One end of an ionizer bar's ABS liner needs closing, against liquid resin during pouring and against 0.5 MPa air afterwards. Heights are from the bar's back, lengths from the liner's end face.

The liner has a resin channel with its floor at 10, 11.6 mm wide up to 12.5 and 13.6 mm from there to 21.5, above which it narrows to an open throat of 8.6 mm. Two air galleries, 4.5 x 2.8 mm with round ends, lie at height 29.35, 7.1 mm either side. A circuit board starts 4.5 mm inside.

A 7 mm cable leaves on the centreline at height 16.5, and a 1.6 mm sleeved wire at height 22, 3.2 mm to one side. Both must be sealed.

The closed liner slides through its housing with this end first, so stay within the liner's outline: 16.6 mm wide from 8.5, 14.8 mm from 23.6 to 25.7, 19.8 mm up to 33. An earth washer waits 3.3 mm outside; growth and tolerances use 1.25 mm of that. Make 3,000 a year.

A plate with several projections suits injection moulding, and ABS V0 cements well to an ABS liner.

The plate is 2 mm thick. That leaves 1.3 mm to the earth washer, just over the 1.25 mm that growth and tolerances take. It follows the liner's outline, but its back edge is 0.5 mm short, so the gate's scar cannot scrape along the housing.

A U-shaped tongue with walls from 1.1 mm reaches 4 mm into the resin channel. It gives the cement a long lap and stops 0.5 mm before the board.

Two solid pegs, 3 mm long, shut the galleries. Air pushes each with 0.5 x 10.9 = 5.5 N; over about 35 mm² of cemented side that is 0.16 MPa. Tongue and pegs have 0.1 mm of play for cement and half a degree of draft.

The cable hole is 7.2 mm and the wire hole 1.8 mm, so both get the same cement gap.

The model, in build123d:

```python
"""End plug. Dams the resin and shuts the galleries; the cable's jacket and the screen's tail are cemented into it."""

from build123d import *

WIDTH = 20
DEPTH = 33
DRAFT, EDGE_R = 0.5, 0.4
HOUSING_DEPTH = 25.5
WALL = 1.5
FLOOR_Y, HOOK = 8.5, 0.9
PLAY = 0.2
HOOK_PLAY = 0.4
LIP_WIDTH, LIP_R = 19.8, 1.8
THROAT, LEDGE_Y, LEDGE, SHOULDER_Y = 8.6, 12.5, 1, 21.5
GALLERY_LONG = 4.5
GALLERY_WIDE = 2.8
PLATE_T = 2
TONGUE = 4
TONGUE_WALL = 1.2
TONGUE_PLAY = 0.1
GATE_SINK = 0.5  # room for the gate's scar on the plate's back edge
PEG_LENGTH = 3
GLAND_Y = 16.5
EARTH_TAIL_D, EARTH_TAIL_AT = 1.6, (22, 3.2)  # the screen's sleeved tail comes back out through the end plug
CABLE_D = 7
INSIDE_Z = WIDTH / 2 - WALL
CHANNEL_Z = INSIDE_Z - PLAY - WALL
LIP_Y = HOUSING_DEPTH + PLAY
GALLERIES = [((LIP_Y + DEPTH) / 2, side * (LIP_WIDTH + THROAT) / 4) for side in (1, -1)]
LINER_HALF = [
    (FLOOR_Y, INSIDE_Z - PLAY, 2), (HOUSING_DEPTH - WALL - HOOK_PLAY, INSIDE_Z - PLAY, EDGE_R),
    (HOUSING_DEPTH - WALL - HOOK_PLAY, INSIDE_Z - HOOK - PLAY, EDGE_R), (LIP_Y, INSIDE_Z - HOOK - PLAY, EDGE_R),
    (LIP_Y, LIP_WIDTH / 2, EDGE_R), (DEPTH, LIP_WIDTH / 2, LIP_R)]


def section(half):
    """A symmetric outline with rounded corners, from its half."""
    corners = half + [(y, -z, r) for y, z, r in reversed(half)]
    with BuildSketch() as outline:
        with BuildLine():
            Polyline([(y, z) for y, z, r in corners], close=True)
        make_face()
        for y, z, r in corners:
            if r:
                fillet(outline.vertices().sort_by_distance((y, z, 0))[0], r)
    return outline.sketch


def tongue_section(gap):
    floor, top, ledge = FLOOR_Y + WALL, SHOULDER_Y - 1, CHANNEL_Z - LEDGE
    return section([(floor + gap, ledge - gap, 0.8), (LEDGE_Y + gap, ledge - gap, 0), (LEDGE_Y + gap, CHANNEL_Z - gap, 0),
                    (top, CHANNEL_Z - gap, 0), (top, ledge - TONGUE_WALL, 0), (floor + TONGUE_WALL, ledge - TONGUE_WALL, 1)])


def laps():
    """Cemented into the liner's end: a tongue in the channel, which also stops the board, and a peg in each gallery."""
    with BuildPart() as lap:
        with BuildSketch(Plane.YZ):
            add(tongue_section(TONGUE_PLAY))
        extrude(amount=TONGUE, dir=(-1, 0, 0), taper=DRAFT)
        with BuildSketch(Plane.YZ):
            with Locations(GALLERIES):
                SlotOverall(GALLERY_LONG - 2 * TONGUE_PLAY, GALLERY_WIDE - 2 * TONGUE_PLAY)
        extrude(amount=-PEG_LENGTH, taper=DRAFT)
    return lap.part


with BuildPart() as plug:
    with BuildSketch(Plane.YZ):
        add(section(LINER_HALF))
        Rectangle(2 * (FLOOR_Y + GATE_SINK), WIDTH, mode=Mode.SUBTRACT)
        with Locations((GLAND_Y, 0)):
            Circle(CABLE_D / 2 + TONGUE_PLAY, mode=Mode.SUBTRACT)
        with Locations((EARTH_TAIL_AT[0], -EARTH_TAIL_AT[1])):
            Circle(EARTH_TAIL_D / 2 + TONGUE_PLAY, mode=Mode.SUBTRACT)
    extrude(amount=PLATE_T)
    add(laps())

result = plug.part
```
